Dust and coolant mist must stay out of a robot's connector box, and this part seals its flat lid. The box's milled rim measures about 206 × 186 mm outside and is 7.5 mm wide along the sides, with its inner corners filled by triangles with 22 mm legs; four M6 screws pass at ±93 and ±83 mm from the centre, through a 206 × 186 mm aluminium lid that is drawn down until the seal has lost about 0.15 mm. The lid comes off only for service, and 600 boxes are built each year.

Two flat faces need only a flat seal, so it is cut from 3 mm sheet of soft closed-cell NBR sponge, which stands oil and coolant. In solid 1 mm sheet a squeeze of 0.15 mm would be 15%, but the lid couldn't hold that between its corner screws. Solid rubber with a modulus of about 5 MPa pushes back with at least 0.15 × 5 × 8 = 6 N on each millimetre of the band. Over the 186 mm between two screws, half of the 4.76 mm thick lid (93 mm wide, 836 mm⁴, 70,000 MPa) would bow by 5 × 6 × 186⁴ / (384 × 70,000 × 836) = 1.6 mm, ten times the squeeze.

Solid sheet would therefore be hardly pressed in the middle of the sides, and mist could get in. The sponge is drawn down by 1 mm instead of the brief's 0.15 mm. At no more than 0.06 MPa it pushes back with 0.5 N/mm, which bows the lid by only 0.13 mm and leaves a squeeze of 0.87 mm there. So soft a sheet can't stop the screws, which would crush it flat at the corners. A steel spacer round each screw, 10 mm across and 2 mm thick, therefore stops the lid, and the sponge's screw holes are 10.5 mm wide to pass it. The lid's designer is asked to add these four spacers and to let the lid stand 2 mm over the rim, where solid sheet would hold it at 0.85 mm. Its 16 mm long screws still reach 9.2 mm into the box.

The outline follows the lid, 206 × 186 mm with 12 mm corners. The opening is 190 × 170 mm, so an 8 mm band covers the rim's full width. Its inner corners have a 30 mm radius. That keeps the rubber on the filled corners of the rim and leaves at least 3.9 mm all round each 10.5 mm screw hole, so the screws sit inside the sealing band and their spacers hold the gasket in place.

A knife plotter cuts the sponge without a die, and a changed hole costs nothing. A laser would free acid from the PVC that many such sponges contain.

The model, in build123d:

```python
"""Lid gasket."""

import math
from build123d import *

SPACER_D = 10  # steel spacers round the screws, 2 thick, stop the lid
BOX_W = 210
BOX_H = 190


def grid(across, along, about=(0, 0)):
    return [(about[0] + i * across / 2, about[1] + j * along / 2) for i, j in ((-1, -1), (1, -1), (1, 1), (-1, 1))]


def area(corners):
    return sum(a[0] * b[1] - b[0] * a[1] for a, b in zip(corners, [*corners[1:], corners[0]])) / 2


def outline(corners):
    """Sketch through corners (x, y) or (x, y, radius)."""
    corners = corners if area(corners) > 0 else corners[::-1]
    with BuildSketch() as sketch:
        Polygon(*[c[:2] for c in corners], align=None)
        for radius in dict.fromkeys(c[2] for c in corners if len(c) == 3 and c[2]):
            fillet([v for v in sketch.vertices() if any(c[2:] == (radius,) and math.dist((v.X, v.Y), c[:2]) < 1e-6 for c in corners)], radius)
    return sketch.sketch


def panel(width, height, radius=0, about=(0, 0)):
    return outline([(*c, radius) for c in grid(width, height, about)])


def cut_out(sketch, *holes):
    """A flat blank; holes are (diameter, spots)."""
    with BuildSketch() as blank:
        add(sketch)
        for d, spots in holes:
            with Locations(*spots):
                Circle(d / 2, mode=Mode.SUBTRACT)
    return blank.sketch


LID_SCREWS = grid(BOX_W - 24, BOX_H - 24)
GASKET_T = 3  # soft closed-cell sponge, drawn down to the spacers' 2
GASKET_BLANK = cut_out(panel(BOX_W - 4, BOX_H - 4, 12) - panel(BOX_W - 20, BOX_H - 20, 30), (SPACER_D + 0.5, LID_SCREWS))

with BuildPart() as gasket:
    extrude(GASKET_BLANK, GASKET_T)

result = gasket.part
```
